Sizes in mm, from the shaft axis, midway between the foot holes.
- Job: hold a 3.85 kW motor's stator and both bearing shields, stand on a skid, and shed about 650 W (estimate) to fan air blown along the outside.
- Skid: 112 below; four Ø12 holes, 190 across, 140 along. M10 bolts travel in the feet, their 6.4 high heads down, above the skid.
- Stator: Ø160.1 × 130, central, pressed in from the fan end; end turns up to Ø153 at both ends; 29 N m peak.
- Shields: Ø166 × 5 spigots at ±107; three M8 on Ø196, one on top.
- Terminal box: 118 up, 55 toward the pump; M5 on 74 × 84. Six leads rise 79 toward the pump, 23 right seen from there.
- Eyebolt: M8, 115 up, 28 toward the fan; 61 kg.
- Rating plate: 80 × 40, 40.5° right of top seen from the pump; two Ø2 pins, 73 apart along the shaft.
- Fan cowl: inner radius 109.5, laps the fan end by 10.5.
- Foundry moulds fill 4 or more.
- 3,000 a year.

The frame must line up stator and shields, stand on set feet and shed heat. Sand-cast grey iron gives this shape in one piece at 3,000 a year. The mould parts on the axis, and cores form the level side fins, which would otherwise lock in it.

- **Barrel:** 7 mm thick round the stator. The bore steps in by 1 mm at the pump end, which stops the stator in its place.
- **Fins:** 5 mm at the root and 4 mm at the tip, so that they fill. The tallest reach beyond the cowl's radius, so their ends slope down under its mouth.
- **Feet:** 15 mm thick, with a channel beneath. A 38 × 30 mm land fills it round each hole, so the nut presses iron onto the skid. A Ø25 × 6.5 mm counterbore hides the stowed bolt's head.
- **Terminal pad:** cored out, which avoids a heavy lump. One 24 × 22 mm window lets the leads up; its lip is rounded where they bend over it.
- **Eyebolt:** alone, it can't lift the pump level. The centre of mass lies about 120 mm (estimate) from it toward the pump end, so from this eye alone the pump would hang some 40° nose down. A tag tied to the eye therefore shows a second sling, round the casing's neck some 215 mm away. It shows both slings upright under a beam, since the eye's ring stands across the shaft and mustn't be pulled along it. The eye then carries 61 × 95 / 215, about 27 kg, and the second sling the other 34 kg.

The part in CadQuery (millimetres):

```python
"""Motor frame. The origin is on the shaft axis, midway between the foot holes; x runs from the pump to the fan.
BOX_X, WINDOW_X and EYE_X count from the foot holes at the pump end, FRAME_X before the origin."""

import math
import cadquery as cq

AXIS_Z = 112
FOOT_ALONG, FOOT_ACROSS, FOOT_HOLE = 140, 190, 12
CAST_FILLET, LEAD_IN = 3, 0.5
PITCH = {4: 0.7, 5: 0.8, 6: 1.0, 8: 1.25, 10: 1.5}
DRILL_POINT = math.tan(math.radians(20)) / 2                      # of a 140 degree drill, in diameters
FRAME_X, FRAME_L = FOOT_ALONG / 2, 214
BARREL_R, COLLAR_R, COLLAR_L = 87, 93, 6
REGISTER_D, REGISTER_L = 166, 5                                   # H7 seats of the shields
STATOR_SHOULDER = 1                                               # leaves 2.5 round the end turns
SHIELD_TAP_L, BOX_TAP_L, EYE_TAP_L, RIVET_D, RIVET_HOLE_L = 19, 10, 16, 2, 7
BOLT_ANGLES, BOLT_R = (0, 120, 240), 98
RIB_R, RIB_TIP, RIB_ROOT = 106.5, 18, 21
FIN_PITCH, FIN_R, FIN_ROOT = 12, 107, 5
FIN_TIP = 4                                                       # thick enough for grey iron to fill
SIDE_FINS, SHORT_FIN, SHORT_FIN_BACK = [k * FIN_PITCH for k in range(-3, 5)], 62.5, 22   # heights above the axis; how far the short fin's ends stand back from the collars
TOP_FINS = ((17.5, 105), (29, 104), (40.5, 101), (52, 98))        # y, tip above the axis
OUTLET_TOP_FIN = (65, 93)                                         # where the inlet side has the rating plate
UNDER_FINS, UNDER_FIN_R = range(-3, 4), 104
FIN_RAKE = 30
FOOT_L, FOOT_OUT, FOOT_IN, FOOT_T, FOOT_RIB = 182, 113, 73, 15, 22
FOOT_WEB = (52, -65)                                              # y and z where the web meets the barrel
CHANNEL_W, CHANNEL_H = 22, 5
FOOT_POCKET_D, FOOT_SEAT, FOOT_LAND = 25, 6.5, (38, 30)           # for a bolt's head and its socket; the sole round each hole
BOX_X, PAD_L, PAD_W, PAD_TOP = 15, 92, 100, 118
PAD_POCKET, PAD_FLOOR_R = (76, 72), 89
LEAD_WINDOW, WINDOW_X, WINDOW_Y, WINDOW_LIP_R = (24, 22), -9, -23, 2
EYE_X, EYE_BOSS, EYE_TOP = 98, 23, 115
TAG_L = 80
TAG_W = 40
TAG_ANGLE = 40.5
TAG_R = 107.5
TAG_RIVETS = 73
CORE_L = 130
CORE_D = 160
BOX_SCREWS = (74, 84)
FORE, AFT, DOWN = (-1, 0, 0), (1, 0, 0), (0, 0, -1)


def polar(angle, r, side=0):
    """y and z of a place r from the axis, and side across that radius."""
    a = math.radians(angle)
    return -r * math.sin(a) + side * math.cos(a), r * math.cos(a) + side * math.sin(a)


def corners(size):
    return [(i * size[0] / 2, j * size[1] / 2) for i in (-1, 1) for j in (-1, 1)]


def outline(points):
    """A section through corners (u, v) or (u, v, radius)."""
    if sum(a[0] * b[1] - a[1] * b[0] for a, b in zip(points, [*points[1:], points[0]])) < 0:
        points = points[::-1]
    section = cq.Sketch().face(cq.Wire.makePolygon([cq.Vector(*p[:2]) for p in points], close=True))
    for p in points:
        if len(p) > 2:
            section.vertices(cq.selectors.NearestToPointSelector((*p[:2], 0))).fillet(p[2]).reset()
    return section


def rounded(length, width, radius):
    return cq.Sketch().rect(length, width).vertices().fillet(radius).reset()


def drafted(z, length, width, radius, at, depth, taper):
    """A rounded block from level z to z + depth, narrower by taper degrees on each side."""
    inset = abs(depth) * math.tan(math.radians(taper))
    end = rounded(length - 2 * inset, width - 2 * inset, radius - inset)
    return (
        cq.Workplane("XY", origin=(*at, z))
        .placeSketch(rounded(length, width, radius), end.moved(cq.Location(cq.Vector(0, 0, depth))))
        .loft()
    )


def along_shaft(section, x=-FRAME_L / 2, length=FRAME_L):
    """Extrudes a section (y, z) along the shaft from x."""
    return cq.Workplane("YZ", origin=(x, 0, 0)).placeSketch(section).extrude(length)


def turn_x(points):
    """Revolves corners (x, r) about the shaft's axis."""
    return cq.Workplane("XY").placeSketch(outline(points)).revolve(360, (0, 0, 0), (1, 0, 0))


def joint(body, *parts):
    """The edges of body along which its parts meet."""
    def on_all(edge):
        middle = cq.Vertex.makeVertex(*edge.positionAt(0.5).toTuple())
        return all(part.val().distance(middle) < 0.01 for part in parts)

    return body.edges().filter(on_all)


def bore(at, along, profile):
    """A hole from a face, turned from corners (r, depth)."""
    mouth = cq.Plane(at, normal=along)
    return (
        cq.Workplane(cq.Plane(at, mouth.xDir, -mouth.yDir))
        .polyline([(0, 0), *profile]).close()
        .revolve(360, (0, 0, 0), (0, 1, 0))
    )


def tap_drill(d):
    return round(d - PITCH[d], 1)


def tap(at, along, d, depth):
    """A blind metric thread, drilled three pitches deeper."""
    drill, bottom = tap_drill(d), depth + 3 * PITCH[d]
    return bore(at, along, [(d / 2, 0), (d / 2, depth), (drill / 2, depth), (drill / 2, bottom), (0, bottom + DRILL_POINT * drill)])


def seat(d, mouth, floor, lead=LEAD_IN):
    """Corners (x, r) of a bored seat, from its chamfered mouth to its floor."""
    return [(mouth, d / 2 + LEAD_IN), (mouth + math.copysign(lead, floor - mouth), d / 2), (floor, d / 2)]


def to_axis(profile):
    return [(profile[0][0], 0), *profile, (profile[-1][0], 0)]


def lug(angle, root_r, root, tip_r, tip, place=polar, radius=2.5):
    """The tapered section of a bolt lug."""
    return outline([place(angle, root_r, -root / 2), place(angle, root_r, root / 2),
                    (*place(angle, tip_r, tip / 2), radius), (*place(angle, tip_r, -tip / 2), radius)])


def fin(angle, side, tip_r):
    """The section of a cooling fin that points along angle, side off the axis."""
    root_r = math.sqrt(BARREL_R ** 2 - (abs(side) + FIN_ROOT) ** 2) - 1
    return lug(angle, root_r, FIN_ROOT, tip_r, FIN_TIP, lambda a, r, s: polar(a, r, s + side), 1.2)


def rooted(sections, radius=2):
    """The barrel's section with others that are blended into it."""
    barrel = cq.Sketch().circle(BARREL_R)
    for section in sections:
        barrel.face(section)
    (face,) = barrel.clean()
    roots = [v for v in face.Vertices() if abs(math.hypot(v.X, v.Y) - BARREL_R) < 0.01 and abs(v.Y) > 0.01]
    return cq.Sketch().face(face.fillet2D(radius, roots).outerWire())


def side_pad(corners, length):
    """A pad or rib on the barrel's side, from its section; its ends have draft outward."""
    plan = outline([(length / 2 + 4, 0), (length / 2, FOOT_OUT), (-length / 2, FOOT_OUT), (-length / 2 - 4, 0), (-length / 2, -FOOT_OUT), (length / 2, -FOOT_OUT)])
    return along_shaft(outline(corners), -length, 2 * length).intersect(
        cq.Workplane("XY", origin=(0, 0, -AXIS_Z)).placeSketch(plan).extrude(2 * AXIS_Z))


FRAME_BORE = [*seat(REGISTER_D, -FRAME_L / 2, REGISTER_L + 1 - FRAME_L / 2), (REGISTER_L + 1 - FRAME_L / 2, CORE_D / 2 - STATOR_SHOULDER),
              (-CORE_L / 2, CORE_D / 2 - STATOR_SHOULDER),
              *seat(CORE_D, CORE_L / 2 + 5, -CORE_L / 2, 3)[::-1], (FRAME_L / 2 - REGISTER_L - 1, CORE_D / 2 + LEAD_IN),
              *seat(REGISTER_D, FRAME_L / 2, FRAME_L / 2 - REGISTER_L - 1)[::-1]]   # the shields' registers, and the stator's seat with its shoulder
FOOT_HOLES = corners((FOOT_ALONG, FOOT_ACROSS))
TAG_PLANE = cq.Plane((0, *polar(TAG_ANGLE, TAG_R)), AFT, (0, *polar(TAG_ANGLE, 1)))


def motor_frame_body():
    """The finned barrel with its feet and pads, before it is bored and drilled."""
    half, floor, box_x = FRAME_L / 2, -AXIS_Z, BOX_X - FRAME_X
    rise = 30
    rake = rise * math.tan(math.radians(FIN_RAKE))

    def side_fin(z, s):
        return fin(90 * s, z * s, math.sqrt(FIN_R ** 2 - z ** 2))

    def raked_ends(end):
        return turn_x(to_axis([(end, BARREL_R), (end - rake, BARREL_R + rise), (rake - end, BARREL_R + rise), (-end, BARREL_R)]))

    # On the outlet side the last upright fin and the top level fin share a root
    y, z = OUTLET_TOP_FIN[0], SHORT_FIN
    corner = cq.Sketch().face(fin(0, *OUTLET_TOP_FIN)).face(side_fin(SHORT_FIN, -1)).clean()
    corner.vertices(cq.selectors.BoxSelector((y - 5, z - 5, -1), (y + 5, z + 5, 1))).fillet(2).reset()
    fins = [side_fin(k, s) for k in SIDE_FINS for s in (-1, 1)]
    fins += [fin(0, s * y, z) for y, z in TOP_FINS for s in (-1, 1)] + [corner]
    fins += [fin(180, k * FIN_PITCH, math.sqrt(UNDER_FIN_R ** 2 - (k * FIN_PITCH) ** 2)) for k in UNDER_FINS]
    ribs = [lug(angle, BARREL_R - 5, RIB_ROOT, RIB_R, RIB_TIP, radius=2) for angle in BOLT_ANGLES]
    # The lower ribs are filled out level beneath and blended into the fin above
    fills = [outline([(s * y, z, *r) for y, z, *r in ((60, -50), (75, -37), (97, -37), (85, -37.9, 1.5), (95.5, -45), (85, -60.2), (60, -61))]) for s in (-1, 1)]
    (web_y, web_z), inner, outer = FOOT_WEB, (FOOT_ACROSS - CHANNEL_W) / 2, (FOOT_ACROSS + CHANNEL_W) / 2
    foot = [(FOOT_OUT, floor), (FOOT_OUT, floor + FOOT_T, 2), (FOOT_IN + 6, floor + FOOT_T, 3), (web_y + 4, web_z + 3), (web_y - 5, web_z - 3),
            (FOOT_IN - 0.2, floor + 4, 3), (FOOT_IN, floor), (inner - 2, floor), (inner, floor + CHANNEL_H, 1.2), (outer, floor + CHANNEL_H, 1.2), (outer + 2, floor)]
    feet = [outline([(s * y, *rest) for y, *rest in foot]) for s in (-1, 1)]

    # Feet to IEC 112M, each on a slanted web, with a rib above and a channel underneath
    side_view = outline([(-FOOT_L / 2, floor), (FOOT_L / 2, floor), (FOOT_L / 2 + 2, 0), (-FOOT_L / 2 - 2, 0)])
    stand = along_shaft(rooted(feet, CAST_FILLET)).intersect(
        cq.Workplane("XZ", origin=(0, 2 * FOOT_OUT, 0)).placeSketch(side_view).extrude(4 * FOOT_OUT))
    for s in (-1, 1):
        rib = side_pad([(s * (FOOT_OUT - 4), floor + FOOT_T - 1), (s * 76, -55), (s * web_y, -55), (s * (FOOT_IN + 4), floor + FOOT_T - 1)], FOOT_RIB)
        stand = joint(stand.union(rib), stand, rib).fillet(2)
    # A land fills the channel round each hole, so that the nut presses iron onto the base
    for at in FOOT_HOLES:
        stand = stand.union(drafted(floor, *FOOT_LAND, 1, at, CHANNEL_H + 1, -15))

    # The terminal pad is cored down to a floor that follows the barrel, which leaves no heavy place under its walls
    pocket = drafted(PAD_TOP, *PAD_POCKET, 8, (box_x, 0), -45, 2)
    pad_floor = along_shaft(cq.Sketch().circle(PAD_FLOOR_R))
    hollow = joint(pocket.cut(pad_floor), pocket, pad_floor).fillet(CAST_FILLET)

    # The finned barrel with raked ends, and its collars
    frame = (
        along_shaft(rooted(fins + fills))
        .intersect(raked_ends(half - COLLAR_L - 0.5))
        .union(turn_x(to_axis([(half, COLLAR_R), (half - COLLAR_L + 2, COLLAR_R, 2), (half - COLLAR_L - 1, BARREL_R),
                               (COLLAR_L + 1 - half, BARREL_R), (COLLAR_L - 2 - half, COLLAR_R, 2), (-half, COLLAR_R)])))
    )
    # The top level fin on the outlet side begins square at the front collar
    frame = frame.union(along_shaft(rooted([side_fin(SHORT_FIN, -1)]), COLLAR_L + 2 - half, SHORT_FIN_BACK))
    # Ribs that take the shield bolts
    frame = frame.union(along_shaft(rooted(ribs))).union(stand)
    # Pads for terminal box and eyebolt
    frame = (
        frame
        .union(drafted(PAD_TOP, PAD_L, PAD_W, 5, (box_x, 0), -55, -1.5))
        .union(drafted(EYE_TOP, EYE_BOSS, EYE_BOSS, 4, (EYE_X - FRAME_X, 0), -35, -2))
        .union(drafted(TOP_FINS[0][1] - 3, EYE_BOSS, 2 * TOP_FINS[0][0], 1, (EYE_X - FRAME_X, 0), -20, -2))
    )
    # The pad for the rating plate, with the short fin under it; their faces are merged only once both are on
    upper, lower = polar(TAG_ANGLE, TAG_R, TAG_W / 2 + 3), polar(TAG_ANGLE, TAG_R, -TAG_W / 2 - 1)
    short_fin = along_shaft(rooted([side_fin(SHORT_FIN, 1)])).intersect(raked_ends(half - COLLAR_L - SHORT_FIN_BACK))
    frame = (
        frame
        .union(short_fin, clean=False)
        .union(side_pad([upper, lower, (lower[0], SHORT_FIN), (upper[0], SHORT_FIN)], TAG_L + 1))
    )
    # The hollow of the terminal pad, with a boss round the top bolt and a window for the leads
    frame = (
        frame
        .cut(hollow)
        .union(drafted(RIB_R, 26, RIB_TIP, 5, (box_x - PAD_POCKET[0] / 2 + 7, 0), PAD_FLOOR_R - RIB_R - 2, -5))
        .cut(drafted(PAD_FLOOR_R + 9, *LEAD_WINDOW, 6, (WINDOW_X - FRAME_X, WINDOW_Y), -30, 2))
    )
    # The window's lip is rounded where the sleeves bend over it
    lip = (WINDOW_X - FRAME_X + LEAD_WINDOW[0] / 2, WINDOW_Y, math.sqrt(PAD_FLOOR_R ** 2 - WINDOW_Y ** 2))
    return frame.edges(cq.selectors.NearestToPointSelector(lip)).fillet(WINDOW_LIP_R)


frame = motor_frame_body().cut(turn_x(to_axis(FRAME_BORE)))
frame = (
    frame.copyWorkplane(cq.Workplane(cq.Plane((0, 0, -AXIS_Z), AFT, DOWN)))
    .pushPoints(FOOT_HOLES)
    .cboreHole(FOOT_HOLE, FOOT_POCKET_D, FOOT_SEAT, FOOT_T + 1)
)

holes = cq.Workplane("XY")
for angle in BOLT_ANGLES:
    holes.add(tap((-FRAME_L / 2, *polar(angle, BOLT_R)), AFT, 8, SHIELD_TAP_L))
    holes.add(tap((FRAME_L / 2, *polar(angle, BOLT_R)), FORE, 8, SHIELD_TAP_L))
for x, y in corners(BOX_SCREWS):
    holes.add(tap((BOX_X - FRAME_X + x, y, PAD_TOP), DOWN, 5, BOX_TAP_L))
holes.add(tap((EYE_X - FRAME_X, 0, EYE_TOP), DOWN, 8, EYE_TAP_L))
for s in (-1, 1):
    holes.add(bore(TAG_PLANE.toWorldCoords((s * TAG_RIVETS / 2, 0, 0)), -TAG_PLANE.zDir,
                   [(RIVET_D / 2, 0), (RIVET_D / 2, RIVET_HOLE_L), (0, RIVET_HOLE_L)]))

result = frame.cut(holes)
```
